This is one long side of a rail car: a skirt in front and the wall of the rear body behind. Measured from the car's middle and up from the wheel flanges' lowest point, the end plates stand at ±2930, the floor's underside at 678, the bulkhead's rear face at 762 and the roof's underside at 1278; the skirt must reach down to 400. Battery crates 600 wide roll out at 1870, between heights 740 and 1190, behind a door centred at 980. A brake is reached through 480 × 500 at 1067, 980. Each door takes eight M10 screws, 18 outside its opening at corners and mid-sides, and two M6 pegs at ±200, 268 above its centre. A display body of 380 × 130 sits at 2650, 1140 (M6 at ±206, ±60), and a control station of 280 × 130 at 2650, 900 (M6 at ±156, ±60). Ten a year.

Skirt and wall lie in one plane, so one stepped plate makes both and saves a long joint. It is laser-cut from 12 mm S355 and welded in. The threads for doors and instruments are made after welding, so that distortion does not move them, and 12 mm holds M10 without nuts behind.

The battery opening is 700 × 500. A crate passes with 50 at each side, 10 below and 40 above. Both door openings have 30 corner radii, with no sharp notch in the wall.

Between the two openings 213 of solid plate remains, enough for both doors' screws. The instrument cut-outs are 4 larger than the bodies, so each goes in with 2 all round and its face covers the gap.

The part in CadQuery (millimetres):

```python
"""Far side."""

import cadquery as cq

LENGTH = 5900
SIDES = (-1, 1)
SKIN_T = 12
HEAVY_T = 20
SKIRT_Z, FLOOR_Z, ROOF_Z = 400, 690, 1290
WEB_Z1 = FLOOR_Z - SKIN_T
WALL_Z1 = ROOF_Z - SKIN_T
INSIDE_X = LENGTH / 2 - HEAVY_T
BULKHEAD_X = 750
STEP_X = BULKHEAD_X + SKIN_T
DISPLAY = ((2650, 1140), (440, 170), (380, 130, 70))
STATION = ((2650, 900), (340, 170), (280, 130, 110))
COLUMN_X = 1870
HATCH_AT = (COLUMN_X, 770)
BAY_AT = (HATCH_AT[0], 980)
BAY_OPENING = (700, 500)
SERVICE_DOOR_AT, SERVICE_OPENING = (1067, BAY_AT[1]), (480, BAY_OPENING[1])  # in the far side, to the room over the rear brake
DOOR_SCREW_OFF = 18
PEG_AT = [(s * 200, 268) for s in SIDES]


def about(centre, points):
    return [(centre[0] + x, centre[1] + y) for x, y in points]


def window(at, width, height, radius):
    """A cutter for an opening with rounded corners."""
    return (
        cq.Workplane("XY")
        .center(*at)
        .rect(width, height)
        .extrude(SKIN_T)
        .edges("|Z")
        .fillet(radius)
    )


def holes(d, points):
    """Cutters for round holes; a tapped one has its thread's diameter."""
    return cq.Workplane("XY").pushPoints(points).circle(d / 2).extrude(SKIN_T)


def door_screws(opening):
    x, y = (size / 2 + DOOR_SCREW_OFF for size in opening)
    return [(k * x, s * y) for k in (-1, 0, 1) for s in SIDES] + [(s * x, 0) for s in SIDES]


def doorway(plate, at, opening=BAY_OPENING):
    """Cut an opening with the threads for its door's screws and pegs."""
    return (
        plate.cut(window(at, *opening, 30))
        .cut(holes(10, about(at, door_screws(opening))))
        .cut(holes(6, about(at, PEG_AT)))
    )


def corner_screws(face):
    return [(a * (face[0] / 2 - 14), b * (face[1] / 2 - 25)) for a in SIDES for b in SIDES]


fittings = True

plate = (
    cq.Workplane("XY")
    .polyline(
        [
            (-INSIDE_X, SKIRT_Z),
            (INSIDE_X, SKIRT_Z),
            (INSIDE_X, WALL_Z1),
            (STEP_X, WALL_Z1),
            (STEP_X, WEB_Z1),
            (-INSIDE_X, WEB_Z1),
        ]
    )
    .close()
    .extrude(SKIN_T)
)

if fittings:
    plate = doorway(plate, BAY_AT)
    plate = doorway(plate, SERVICE_DOOR_AT, SERVICE_OPENING)
    for at, face, body in (DISPLAY, STATION):
        plate = plate.cut(window(at, body[0] + 4, body[1] + 4, 10))
        plate = plate.cut(holes(6, about(at, corner_screws(face))))

result = plate
```
